Needed: 30,000 a year of a double gear for a servo's train. It turns freely on a ground steel shaft, 1.79 mm across, and also passes on the push when a user presses a horn onto the output.

Heights are from the fixed collar under the gear:

- Driven by a pinion of 11 teeth, module 0.2, shift +0.4, from -0.3 to 0.95. The wheel below that pinion, 9.24 mm across, ends at -0.3.
- Drives a wheel of 43 teeth, module 0.2, shift -0.35, 8.86 mm across, from 1.10 to 2.40.
- Both turn on one axis, 5.7 mm from the shaft. Pressure angle 20 degrees.
- A steel washer, bore 1.9 mm, lies above at 2.75 and presses down with up to 100 N.
- Stall torque through the gear: 33 mN m. Speed: up to 1,800 rpm.
- Neighbouring wheels must not touch, even with end play taken up.

At 5.7 mm and module 0.2 each mesh has 57 teeth in all. That fixes a wheel of 46 and a pinion of 14, with shifts of -0.4 and +0.35 to cancel their mates'.

The pinion carries 33 mN m / 1.4 mm = 24 N. Over 1.3 mm of contact, with a form factor near 0.4, the root sees about 230 MPa, so the gear is 42CrMo4 hardened to 50 HRC. Its root is 2.44 mm across and the bore 1.82 mm. A pressed joint would have to carry the 33 mN m through the 0.31 mm wall between them, so wheel and pinion are one metal injection moulding instead.

The wheel is 0.7 mm wide, which leaves 0.35 mm to the wheels above and below it. The pinion is 1.85 mm long and overlaps its mate at both ends. A plain hub 0.1 mm high stands above the teeth, so the washer presses there: 100 N on 1.76 mm² is 57 MPa. End play is 0.05 mm at each face. The bore's 0.03 mm of play leaves room for what hardening moves.

The part in build123d (millimetres):

```python
"""Centre gear. z = 0 is the wheel's underside, 0.05 mm above the collar."""

from collections import namedtuple
from math import acos, cos, pi, radians, sin, tan
from build123d import *

Gear = namedtuple("Gear", "teeth module shift width addendum backlash")
PRESSURE_ANGLE, DEDENDUM, ROOT_ROUND = 20, 1.25, 0.4
CENTRE_WHEEL = Gear(46, 0.2, -0.4, 0.7, 1, 0.03)
CENTRE_PINION = Gear(14, 0.2, 0.35, 1.85, 0.95, 0)
SHAFT_BORE = 1.8
RUN_PLAY = 0.01
GEAR_PLAY = 0.03  # the bore is hardened after sizing, and runs on ground steel
HUB_H = 0.1
BREAK = 0.1


def tip_d(gear):
    return gear.module * (gear.teeth + 2 * (gear.shift + gear.addendum))


def root_d(gear):
    return gear.module * (gear.teeth + 2 * (gear.shift - DEDENDUM))


POT_SHAFT_D = SHAFT_BORE - RUN_PLAY
CENTRE_BORE = POT_SHAFT_D + GEAR_PLAY
ON_BASE = (Align.CENTER, Align.CENTER, Align.MIN)


def polar(radius, angle):
    return radius * cos(angle), radius * sin(angle)


def tooth_outline(gear, z=0.0):
    """Involute teeth with full round roots, the first on +x."""
    alpha, pitch_r = radians(PRESSURE_ANGLE), gear.module * gear.teeth / 2
    base_r, root_r, tip_r = pitch_r * cos(alpha), root_d(gear) / 2, tip_d(gear) / 2
    start_r = max(base_r, root_r + gear.module * ROOT_ROUND)
    thickness = gear.module * (pi / 2 + 2 * gear.shift * tan(alpha)) - gear.backlash

    def half_angle(radius):
        roll = acos(min(base_r / radius, 1))
        return thickness / (2 * pitch_r) + tan(alpha) - alpha - tan(roll) + roll

    step, edges = 2 * pi / gear.teeth, []
    for middle in (k * step for k in range(gear.teeth)):
        rising, falling = ([polar(r, middle + side * half_angle(r)) for r in (start_r, (start_r + tip_r) / 2, tip_r)] for side in (-1, 1))
        root = falling[0], polar(root_r, middle + step / 2), polar(start_r, middle + step - half_angle(start_r))
        edges += [Edge.make_three_point_arc(*rising), Edge.make_line(rising[-1], falling[-1]), Edge.make_three_point_arc(*falling), Edge.make_three_point_arc(*root)]
    outline = Face(Wire(edges))
    return Pos(0, 0, z) * (outline if outline.normal_at().Z > 0 else -outline)


bore = CENTRE_BORE
wheel = CENTRE_WHEEL
pinion = CENTRE_PINION
bore = bore

with BuildPart() as gear:
    extrude(tooth_outline(wheel), wheel.width)
    extrude(tooth_outline(pinion, wheel.width), pinion.width)
    with Locations((0, 0, wheel.width + pinion.width)):
        Cylinder(root_d(pinion) / 2 - RUN_PLAY, HUB_H, align=ON_BASE)
    with Locations(Rot(X=180)):
        CounterSinkHole(bore / 2, bore / 2 + BREAK, counter_sink_angle=90)

result = gear.part
```
